A robot has four door leaves, two on each level. Each has a hidden carrier that takes the forces, and needs a visible face. Left and right leaves should share one design.

From the cabin's middle, y rearward, z from the leaf's mid-height:

- Visible surface: y = −238 at x = 0, R800, then an R90 corner centred at (123.6, −137.1). The leaf runs from x = 1 to 55.6 degrees round that corner, less 1 mm. It is 314 mm high.
- The carrier's rim comes up to 3.2 mm behind that surface.
- The carrier has six pads, 3.6 mm thick with 3.2 mm holes, at z = −112, 0 and 112. Their front faces lie at y = −226.6 for x = 22 and −217.7 for x = 120. They are reached from behind.
- A guest may lean on the face with 100 N downward.
- No fastener shows. 6,000 a year.

A white face with a double curve in plan and hidden fixings, 6,000 times a year, is a moulding. I use ABS with an even 3 mm wall, which just clears the carrier's rim.

Six bosses stand on the back, about 8 mm long, and meet the pads. Tapping screws of 2.9 × 9.5 mm come through the pads and bite 5.9 mm deep. The pilot holes are 2.3 mm wide and stop about 2.6 mm short of the visible surface. With 100 N on the face, the screws carry about 17 N each across on average.

Bosses behind a visible wall can leave sink marks. These are 6 mm thick at the tip and 6.3 mm at the root, where the plastic round the hole is 2 mm, about two thirds of the wall. That is slightly over the usual 0.6, so faint marks may show, and the first mouldings must be looked at for them in slanting light.

The bosses lie evenly above and below mid-height. Turned upside down, the skin is the opposite leaf, and one mould makes all four. It opens to the front, and the curved end slopes enough to need no slide.

The part in FreeCAD (millimetres):

```python
"""Door skin."""

import math
import FreeCAD as App
import Part
from FreeCAD import Vector

CABIN = (224, 238, 1000, 800, 90)
WALL, SEAM = 3, 2
PITCH = 316  # from one door seam to the next
JAMB = 55.6  # degrees round the corner at which doors and rear shell meet the side shells
CARRIER_IN = 14
CARRIER_T = 2.2
SKIN_SCREWS, SKIN_BOSS_D = [(x, z) for x in (22, 120) for z in (-112, 0, 112)], 6
FRONT = Vector(0, -1, 0)


def slope(degrees):
    return math.tan(math.radians(degrees))


def corner(plan):
    """Centre of a plan's rear right corner radius."""
    a, b, side, end, r = plan
    start, span = Vector(a - side, 0, 0), Vector(side - a, b - end, 0)
    run = ((side - r) ** 2 - (end - r) ** 2 + span.Length ** 2) / (2 * span.Length)
    along = Vector(span).normalize()
    return start + along * run + Vector(-along.y, along.x, 0) * math.sqrt((side - r) ** 2 - run ** 2)


def half_length(plan, x, inset=0):
    """How far a plan reaches to the front or rear at x."""
    _, b, _, end, r = plan
    c = corner(plan)
    if abs(x) <= c.x * (end - inset) / (end - r):
        return b - end + math.sqrt((end - inset) ** 2 - x * x)
    return c.y + math.sqrt((r - inset) ** 2 - (abs(x) - c.x) ** 2)


def door_arcs(inset, z):
    """The front arc and corner arc of the cabin's plan, from the middle seam to the jamb."""
    _, _, _, end, r = CABIN
    c = corner(CABIN)
    first = math.asin(c.x / (end - r))
    last = math.radians(JAMB) - SEAM / 2 / r

    def front(x):
        return Vector(x, -half_length(CABIN, x, inset), z)

    def round_corner(turn):
        return Vector(c.x + (r - inset) * math.sin(turn), -c.y - (r - inset) * math.cos(turn), z)

    joint = round_corner(first)
    return (Part.Arc(front(SEAM / 2), front(joint.x / 2), joint).toShape(),
            Part.Arc(joint, round_corner((first + last) / 2), round_corner(last)).toShape(),
            front(SEAM / 2), round_corner(last))


def pad_y(x):
    """Where a door skin's boss meets the pad of the carrier."""
    return -half_length(CABIN, x, CARRIER_IN - CARRIER_T) - 0.7


def make_door_skin():
    height = PITCH - SEAM
    outer_front, outer_corner, outer_seam, outer_jamb = door_arcs(0, -height / 2)
    inner_front, inner_corner, inner_seam, inner_jamb = door_arcs(WALL, -height / 2)
    profile = Part.Wire([
        outer_front,
        outer_corner,
        Part.LineSegment(outer_jamb, inner_jamb).toShape(),
        inner_corner,
        inner_front,
        Part.LineSegment(inner_seam, outer_seam).toShape(),
    ])
    skin = Part.Face(profile).extrude(Vector(0, 0, height))

    bosses, holes = [], []
    for x, z in SKIN_SCREWS:
        y = pad_y(x)
        # each drafted boss ends in the middle of the wall
        length = y + half_length(CABIN, x, WALL / 2)
        bosses.append(Part.makeCone(SKIN_BOSS_D / 2, SKIN_BOSS_D / 2 + length * slope(1), length,
                                    Vector(x, y, z), FRONT))
        holes.append(Part.makeCylinder(2.3 / 2, 2 * 8.5, Vector(x, y + 8.5, z), FRONT))
    return skin.multiFuse(bosses).removeSplitter().cut(holes)


result = make_door_skin()
Part.show(result)
```
